Behind a toy robot's face sit its loudspeaker and its main circuit board, and this half of the helmet holds both. Sizes are x across, y above the soles and z backward from the joint with the face.

- Face half: 4.4 mm spigots, 1.2 mm long, at (±25.6, 212) and (±14.5, 238.5). Screws are 2.3 x 8 mm with 4.4 mm heads, and need 4.8 mm in the face half.
- Speaker: 27 mm across with a 2.5 mm rim, centred at (0, 222), its sounding face at z 21.5. Washer-head screws at x ±16.2 clamp the rim.
- Board: 42 x 38 x 1 mm, centred at (0, 215), its back at z 9, with holes at (±12.5, 203.5).
- Body: a 20.3 mm neck hole in a wall from y 182 to 183.5, with a 3.9 mm notch behind, 11.35 mm deep from the axis. Ten wires, each 0.9 mm thick, run from the board down through the neck into the body.
- Sound must get out. 200,000 a year.

All that this half carries can be reached from its open side, so I put every seat on the pull and mould it in ABS in a two-plate tool.

The speaker drops into a 27.3 mm ring and rests on a ledge with a 25 mm opening. Two bosses end level with its rim at z 19, where the washer heads hold it. Behind it, five slots about 2 mm wide let the sound out. They widen outward, so they release from the cavity.

Two more bosses end at z 9 for the board. It covers the speaker, so the speaker goes in first.

The closing screws sit in 5 mm recesses with their heads 3.2 mm behind the joint. That leaves the 4.8 mm of thread that the face needs. Sockets of 4.7 mm take its spigots. The half neck has a flange of 23 mm under the body's wall and a 3.6 mm lug, so the head neither lifts nor turns.

CAD program (CadQuery, mm):

```python
"""Helmet back."""

import math
import cadquery as cq


def sin(angle):
    return math.sin(math.radians(angle))


def cos(angle):
    return math.cos(math.radians(angle))


def tan(angle):
    return math.tan(math.radians(angle))


WALL = 1.5
DRAFT = 1.5
TOP = 56  # tools and ribs run out to this height, past every shell
PILOT, PILOT_DEPTH, CLEAR = 1.8, 17, 2.6
BOSS = 4.8
SPIGOT = 4.4
SPIGOT_LONG = 1.2
WELL, WELL_BORE, WELL_FLOOR = 7.6, 5, 3.2
SKULL = ((192, 21, 21, 22, 2.1), (199, 27.5, 28.5, 29.5, 2), (208, 30, 31.3, 32.5, 1.9), (218, 30.4, 31.5, 33.5, 1.9), (227, 29.3, 29.5, 32, 1.9),
         (235, 26.2, 25.5, 28, 1.9), (241, 21.3, 20, 22, 2), (245, 14.8, 13, 14.5, 2), (247, 9, 7, 7.5, 2), (247.7, 4, 2.5, 2.5, 2))
JAW = ((183.5, 8, 11, 11, 2.1), (186.5, 13, 15, 16, 2.1), (189.5, 19, 27, 22, 2), (193.5, 26, 31.5, 28, 2), (199, 29.3, 32.3, 34.5, 2), (203, 31.5, 31.3, 36.5, 2.1),
       (206.5, 32.5, 30.2, 37, 2.15), (210.5, 29.6, 27.5, 34.5, 2.1))
JAW_EDGE = [(36, 178), (36, 201.5), (27, 211.5)]
CREST = ((226, 31.8, 30.4, 34.8, 2.05), (232, 30, 28.2, 32.6, 2.05), (239.5, 25.5, 24.2, 26.8, 2.05), (245, 19.3, 16.6, 19, 2), (248.5, 12.3, 9.5, 11, 2), (250.3, 4.5, 3, 3, 2))
CREST_EDGE = [(12.4, 229), (13.4, 245), (9.5, 252)]
CROWN, CROWN_RISE = [(18, 226), (20.6, 250)], 0.7
EAR_AT, EAR_TALL, EAR_DEEP, EAR_RISE = 213, 20.5, 27, 1.4
NECK_D, NECK_FLANGE, NECK_FOOT, NECK_SEAT = 20, 23, 180.2, 183.5
NECK_KEY = 3.6  # a lug before and behind keeps the head from winding up its wires
HELMET_SCREWS = [(25.6, 212), (-25.6, 212), (14.5, 238.5), (-14.5, 238.5)]
SPEAKER_D, SPEAKER_AT, SPEAKER_SEAT, SPEAKER_RIM = 27, 222, 21.5, 2.5
SPEAKER_SCREWS = [(16.2, SPEAKER_AT), (-16.2, SPEAKER_AT)]
BOARD_AT = 215
BOARD_SEAT = 9
BOARD_HOLES = [(12.5, -11.5), (-12.5, -11.5)]


def flowing(rows, count):
    """Rows at even steps, on smooth curves that pass through the given ones and never overshoot them."""
    steps = [math.hypot(b[0] - a[0], max(abs(q - p) for p, q in zip(a[1:4], b[1:4]))) for a, b in zip(rows, rows[1:])]
    rates = [[(q - p) / h for p, q in zip(a, b)] for a, b, h in zip(rows, rows[1:], steps)]
    slopes = [rates[0], *([2 * p * q / (p + q) if p * q > 0 else 0 for p, q in zip(a, b)] for a, b in zip(rates, rates[1:])), rates[-1]]
    run, out = [sum(steps[:k]) for k in range(len(rows))], []
    for i in range(count):
        s = run[-1] * i / (count - 1)
        k = min(sum(r <= s for r in run), len(steps)) - 1
        t, h = (s - run[k]) / steps[k], steps[k]
        out.append([(1 + 2 * t) * (1 - t) ** 2 * a + t * (1 - t) ** 2 * h * p + t * t * (3 - 2 * t) * b + t * t * (t - 1) * h * q
                    for a, b, p, q in zip(rows[k], rows[k + 1], slopes[k], slopes[k + 1])])
    return out


def grown(rows, grow, count=16):
    """The rows of the same form with a layer of that thickness put on all round, or taken off."""
    fine, out = flowing(rows, 60 * (count - 1) + 1), []
    first, last = fine[0][0], fine[-1][0]
    for row in fine[::60] if grow else []:
        y = first - grow + (row[0] - first) * (last - first + 2 * grow) / (last - first)
        near = [(r, math.copysign(math.sqrt(max(grow ** 2 - (r[0] - y) ** 2, 0)), grow)) for r in fine if abs(r[0] - y) <= abs(grow) + 1e-9]
        pick = max if grow > 0 else min
        out.append([y, -pick(d - r[1] for r, d in near), pick(r[2] + d for r, d in near), max(pick(r[3] + d for r, d in near), 0.5), *row[4:]])
    return out or fine[::60]


def arch(slope, tilt, y, x0, x1, high, full):
    """One section of a hull: an arch over x0 to x1 that leans in by slope and along Y by tilt. full: 2 is an ellipse, 4 nearly square."""
    mid, half = (x0 + x1) / 2, (x1 - x0) / 2
    lean = min(slope * high, 0.4 * half)
    points = []
    for k in range(13):
        across, up = cos(15 * k), abs(sin(15 * k)) * (k < 12)
        reach = (abs(across) ** full + up ** full) ** (-1 / full)
        points.append(cq.Vector(mid + (half - lean * up * reach) * across * reach, y + tilt * high * up * reach, high * up * reach))
    ways = [cq.Vector(-lean, way * high * tilt, way * high) * math.radians(15) for way in (1, -1)]
    return cq.Edge.makeSpline(points, ways, parameters=list(range(13)), scale=False)


def hull(rows, grow=0.0):
    """Half of a sculpted form, standing on the parting plane XY: lofted along Y through rows (y, x0, x1, height, fullness)."""
    rows = grown(rows, grow)
    near = [(rows[max(k - 1, 0)], rows[min(k + 1, len(rows) - 1)]) for k in range(len(rows))]
    steep = [min(math.hypot(1, max(abs(b[1] - a[1]), abs(b[2] - a[2])) / (b[0] - a[0])), 3) for a, b in near]
    tilts = [tan(0.7) * (1 - 2 * k / (len(rows) - 1)) for k in range(len(rows))]  # draft for both ends
    sections = [cq.Wire.assembleEdges([arch(tan(DRAFT) * s, tilt, *row)]) for row, s, tilt in zip(rows, steep, tilts)]
    skin = next(f for f in cq.Solid.makeLoft(sections).Faces() if f.geomType() == "BSPLINE")
    first, *sides, last = sorted(skin.Edges(), key=lambda e: e.positionAt(0.5).y)
    chords = [cq.Edge.makeLine(e.startPoint(), e.endPoint()) for e in (first, last)]
    loops = [[chords[0], sides[0], chords[1], sides[1]], [first, chords[0]], [last, chords[1]]]
    flats = [cq.Face.makeFromWires(cq.Wire.assembleEdges(loop)) for loop in loops]
    return cq.Workplane(obj=cq.Solid.makeSolid(cq.Shell.makeShell([skin, *flats])).fix())


def outline(points, z=0.0, grow=0.0):
    """A closed outline with straight sides, moved outward by grow."""
    points = [cq.Vector(*p) for p in points]
    way = math.copysign(1, sum(a.cross(b).z for a, b in zip(points, points[1:] + points[:1])))
    moved = []
    for before, p, after in zip(points[-1:] + points[:-1], points, points[1:] + points[:1]):
        a, b = ((q - r).normalized().cross(cq.Vector(0, 0, way)) for q, r in ((p, before), (after, p)))
        moved.append(p + (a + b) * (grow / (1 + a.dot(b))) + cq.Vector(0, 0, z))
    return cq.Wire.makePolygon(moved, close=True)


def prism(points, z0, z1, draft=DRAFT, grow=0.0):
    """An outline drawn along the pull from z0 to z1. It has its size at the parting plane, and narrows upward by the draft."""
    return cq.Workplane(obj=cq.Solid.makeLoft([outline(points, z, grow - z * tan(draft)) for z in (z0, z1)], True))


def both_sides(points):
    """The whole of a symmetric outline, from its half on +x."""
    return [*points, *((-x, y) for x, y in points[::-1])]


def half(rows):
    """The back half of a form that is symmetric from side to side."""
    return tuple((y, -wide, wide, deep, full) for y, wide, _, deep, full in rows)


def peg(d, z0, z1, draft=0.5):
    """A round peg, or the pin that cores a hole: d across at z0, narrowing toward z1 by the draft."""
    at, long = cq.Vector(0, 0, z0), z1 - z0
    if draft:
        return cq.Workplane(obj=cq.Solid.makeCone(d / 2, d / 2 - long * tan(draft), long, at))
    return cq.Workplane(obj=cq.Solid.makeCylinder(d / 2, long, at))


def block(wide, long, z0, z1, r, draft=0.5):
    """A block with corners of radius r: wide by long at z0, narrowing toward z1 by the draft."""
    less = (z1 - z0) * tan(draft)
    low = cq.Sketch().rect(wide, long).vertices().fillet(r)
    high = cq.Sketch().rect(wide - 2 * less, long - 2 * less).vertices().fillet(r - less)
    return (
        cq.Workplane("XY", origin=(0, 0, z0))
        .placeSketch(low, high.moved(cq.Location((0, 0, z1 - z0))))
        .loft(ruled=True)
    )


def turned(points):
    """Half a body of revolution, standing on the parting plane."""
    return cq.Workplane("XY").polyline(points).close().revolve(180, (0, 0, 0), (0, -1, 0))


def boss(z0=0.0):
    """A screw boss that ends at z0 and grows out of whatever wall it meets."""
    return peg(BOSS, z0, TOP, -0.5).cut(peg(PILOT, z0, z0 + PILOT_DEPTH))


def well(z0=0.0):
    """The tube round a screw's recess, with the socket for the spigot and the screw's hole."""
    return (
        peg(WELL, z0, TOP, -0.5)
        .cut(peg(SPIGOT + 0.3, z0, z0 + SPIGOT_LONG))
        .cut(peg(CLEAR, z0, z0 + WELL_FLOOR + 0.3, 0))
    )


def recess(z0=0.0):
    return peg(WELL_BORE, z0 + WELL_FLOOR, TOP, -0.5)


def ear_plate(grow=0.0, wide=140):
    """The side of the helmet that stands proud, as a prism across the head."""
    deep = EAR_DEEP + grow
    arc = [(EAR_AT + (EAR_TALL + grow - 0.03 * deep * sin(a)) * cos(a), deep * sin(a)) for a in range(0, 91, 15)]
    return (
        cq.Workplane("YZ", origin=(-wide / 2, 0, 0))
        .spline(arc)
        .lineTo(EAR_AT - 13, deep - 0.5)
        .lineTo(EAR_AT - 14, 0)
        .close()
        .extrude(wide)
    )


def jaw(grow=0.0):
    return hull(half(JAW), grow).intersect(prism(both_sides(JAW_EDGE), 0, 42, draft=11, grow=grow))


def crest(grow=0.0):
    return hull(half(CREST), grow).intersect(prism(both_sides(CREST_EDGE), 0, 40, draft=2, grow=grow))


def neck(inside):
    """The stub under the helmet, whose flange is trapped under the body's saddle."""
    r, flange = NECK_D / 2, NECK_FLANGE / 2
    if inside:
        return turned([(0, NECK_FOOT - 0.7), (r - WALL, NECK_FOOT - 0.2), (r - WALL, 192), (0, 192.5)])
    return turned([(0, NECK_FOOT - 0.2), (flange, NECK_FOOT + 0.2), (flange, NECK_FOOT + 1.5), (r, NECK_FOOT + 1.6), (r, 190), (0, 190.5)])


def neck_key():
    z0, z1 = NECK_D / 2 - 1, NECK_FLANGE / 2 - 0.3
    return cq.Workplane("XY", origin=(0, NECK_SEAT, z0)).rect(NECK_KEY, 5).extrude(z1 - z0, taper=3)


def helmet_skin():
    skull = half(SKULL)
    part = (
        jaw()
        .union(hull(skull))
        .union(hull(skull, CROWN_RISE).intersect(prism(both_sides(CROWN), 0, 40, draft=3)))
        .union(crest())
        .union(hull(skull, EAR_RISE).intersect(ear_plate()))
        .union(neck(False))
        .union(neck_key())
    )
    for x, y in HELMET_SCREWS:
        part = part.cut(recess().translate((x, y, 0)))
    for k in range(-2, 3):  # sound slots
        part = part.cut(block(17 - 1.5 * k * k, 1.2, 24, 40, 0.5, -3).translate((0, SPEAKER_AT + 3.6 * k - 4, 0)))
    return part


def helmet_room():
    skull = half(SKULL)
    part = (
        jaw(-WALL)
        .union(hull(skull, -WALL + 0.2))
        .union(crest(-WALL))
        .union(hull(skull, EAR_RISE - WALL).intersect(ear_plate(-WALL)))
        .union(neck(True))
    )
    for x, y in HELMET_SCREWS:
        part = part.cut(well().translate((x, y, 0)))
    # the speaker's seat
    seat = (
        peg(SPEAKER_D + 2.8, SPEAKER_SEAT - 2, 40, -1)
        .cut(peg(SPEAKER_D + 0.3, SPEAKER_SEAT - 2, SPEAKER_SEAT))
        .cut(peg(SPEAKER_D - 2, SPEAKER_SEAT, 40, 1))
    )
    part = part.cut(seat.translate((0, SPEAKER_AT, 0)))
    for x, y in SPEAKER_SCREWS:
        part = part.cut(boss(SPEAKER_SEAT - SPEAKER_RIM).translate((x, y, 0)))
    for x, y in BOARD_HOLES:
        part = part.cut(boss(BOARD_SEAT).translate((x, BOARD_AT + y, 0)))
    return part


skin = helmet_skin()
room = helmet_room()

result = skin.cut(room)
```
